Removable side panels on a coating machine are screwed to the welded frame at its four corners, and this piece carries them: it is welded across the end of a 40 x 40 mm tube and rises to just under the panel's top flange. Measured from the tube's underside, M4 panel screws arrive at 7, 137 and 267 mm, 8 mm to one side of the tube's midline or the other depending on the corner, and the flange's underside is at 274.5 mm, with a 1.5 mm inside bend; the joint between the panel and the next cover runs within 2 mm of the midline. The precision bed's edge, 138 to 163 mm above the same underside, comes within 7 mm of the panel's inner face and must not be touched, a person leaning on the panel may push 100 N inward at the top screw, and 240 pieces are needed a year.

Flat bar already has the section I want, so the piece is sawn from 40 x 5 mm S235, drilled, tapped and welded to the tube.

The thickness is set from both sides. Of the 7 mm between panel and bed, 5 mm of bar leaves 2 mm free, so a push on the cover doesn't reach the bed at once. Five millimetres also gives an M4 screw over six turns of thread.

A 100 N push at the top screw acts 227 mm above the tube: 100 x 227 / (40 x 5² / 6) = 136 MPa, below the steel's 235 MPa yield. It bends the bar 4.5 mm at the screw, but at the bed's upper edge, 123 mm above the tube, only 100 x 123² x (3 x 227 - 123) / (6 x 210 000 x 40 x 5³ / 12) = 1.6 mm, so 0.4 mm of the 2 mm is left.

The 40 mm width matches the tube and backs both covers at their joint. Each height has two holes, 8 mm either side of the middle, so one piece fits all four corners. The bar is 272.5 mm long and ends 2 mm below the flange, which keeps its square edge out of the 1.5 mm bend.

CAD program (CadQuery, mm):

```python
"""Upright."""

import cadquery as cq

SKIRT_Z, RIM_Z = 70, 348  # lower and upper edge of the covers
SHEET = 1.5
PANEL_SCREW_Y, PANEL_SCREW_Z = 314, (79, 209, 339)
PANEL_SCREW_M = 4
TUBE = 40
FLOOR_T = 2
FRAME_Z = SKIRT_Z + FLOOR_T
CROSS_Y = 322
UPRIGHT_T = 5
UPRIGHT_GAP = 2
INSIDE_Z = RIM_Z - SHEET

HOLE_Y = CROSS_Y - PANEL_SCREW_Y
UPRIGHT_HOLES = [(y, z - FRAME_Z) for y in (-HOLE_Y, HOLE_Y) for z in PANEL_SCREW_Z]

bar = (
    cq.Workplane("XY")
    .box(UPRIGHT_T, TUBE, INSIDE_Z - UPRIGHT_GAP - FRAME_Z, centered=(False, True, False))
)

# Tapped holes, right through the bar
holes = (
    cq.Workplane("YZ")
    .pushPoints(UPRIGHT_HOLES)
    .circle(PANEL_SCREW_M / 2)
    .extrude(UPRIGHT_T)
)

result = bar.cut(holes)
```
